- The panel of a cupboard door is decorated with two crossing bands of veneer. This leaf helps to fill the triangular fields above and below the crossing, two leaves to a field.
- Datum: the middle of the panel's ground, which is 506 mm wide and 412 high.
- The bands' centre lines cross at the datum, at 38.9° to the level. Each band's edges lie 31.75 mm from its centre line.
- A 1.5 mm dark seam runs along the bands.
- Each field should look symmetrical about the upright centre line.
- The panel, a 6 mm ground with a leaf on each face, enters a 7.4 mm groove.
- Cherry look, indoor air, no outside load.
- 2,400 a year: 16 in each of 150 sideboards.

Symmetry decides the shape. A single leaf across the field would have a figure that wanders from one side to the other. So the two leaves meet on the upright centre line and are book-matched: neighbouring leaves from one bundle, one of them turned over.

Each leaf is then a right-angled triangle. One side lies on the centre line, 163 mm long; another follows the ground's edge for 202 mm; the sloping one keeps the 1.5 mm seam to the band. The halves butt together without a seam, so that the figure meets.

The grain runs upright, along the joint. Turned over or round, one outline serves all four places on a face, so there is only one shape to cut.

The material is 0.6 mm cherry veneer, which makes the panel 7.2 mm thick in its 7.4 mm groove. A laser cuts the sharp points without splitting them.

CAD program (CadQuery, mm):

```python
"""Upright field veneer."""

import math
import cadquery as cq

WIDTH = 1750
SURROUND_W = 65
GAP = 3
MIDDLE_W = 340
DEEP_H = 178
FRAME_W = 72
CROSS_W = 65
LINE_W = 1.5
GROOVE, PANEL_ROOM, VENEER = 10, 2, 0.6
HALF = WIDTH / 2
OPENING_X = HALF - SURROUND_W
DOOR_W, DOOR_H = OPENING_X - MIDDLE_W / 2 - 2 * GAP, 3 * DEEP_H + 2 * GAP
PANEL_H = DOOR_H - 2 * (FRAME_W - GROOVE + PANEL_ROOM)
CROSS_ANGLE = math.atan2(DOOR_H - 2 * FRAME_W, DOOR_W - 2 * FRAME_W)

# Half of the field above the cross, laid with its grain along X
tip = (CROSS_W + LINE_W) / 2 / math.cos(CROSS_ANGLE)
top = PANEL_H / 2
field_w = (top - tip) / math.tan(CROSS_ANGLE)

result = (
    cq.Workplane("XY")
    .polyline([(tip, 0), (top, -field_w), (top, 0)])
    .close()
    .extrude(VENEER / 2, both=True)
)
```
